The 200 L hydraulic oil tank of a tunnel sprayer has a cleaning opening in its lid, and this part closes it. The lid is 20 mm thick with a 220 mm opening, round which lie a flat gasket of 246 x 220 x 2 mm and six M8 threads, tapped right through, on a 255 mm circle; the nearest fittings on the lid begin 220 mm from the opening's centre. There is no pressure beyond the breather's, but grit and wash water must stay out, the return filter beside it is held by M8 x 25 screws through a 10 mm flange, and 60 covers a year are wanted.

A plain disc does this job, laser-cut from S235, drilled with six 9 mm holes and then painted. Its faces need no machining, because the gasket takes up the plate's unevenness.

I make it 10 mm thick for two reasons. The screws stand 128 mm apart, and the plate must press the gasket between them without bowing. It also matches the filter's flange, so the same M8 x 25 screws serve both. Through cover and gasket they reach 13 mm into the lid, which is enough thread in steel. The threads lie outside the gasket and open into the tank, so the screws are set in medium threadlocker, afresh each time the cover has been off; it keeps wash water from creeping down them into the oil.

The diameter is 290 mm. That leaves 13 mm of metal outside each hole and stays well short of the other fittings.

The model, in build123d:

```python
"""Tank cover."""

import math
from build123d import *

CLEAR = {3: 3.2, 5: 5.5, 6: 6.6, 8: 9, 10: 11, 12: 13.5, 16: 17.5, 20: 22, 24: 26}  # ISO 273 clearance holes
TANK_COVER_D = 290
TANK_COVER_T = 10
TANK_COVER_CIRCLE = 255


def circle(d, count, at=(0, 0)):
    turns = [math.tau * (k + 0.5) / count for k in range(count)]
    return [(at[0] + d / 2 * math.cos(a), at[1] + d / 2 * math.sin(a)) for a in turns]


class Holes(BaseSketchObject):
    """Round holes of one size."""

    def __init__(self, d, centres=((0, 0),)):
        super().__init__(Compound([Face(Wire.make_circle(d / 2, Plane((*c, 0)))) for c in centres]), mode=Mode.SUBTRACT)


with BuildPart() as cover:
    with BuildSketch():
        Circle(TANK_COVER_D / 2)
        Holes(CLEAR[8], circle(TANK_COVER_CIRCLE, 6))
    extrude(amount=TANK_COVER_T)

result = cover.part
```
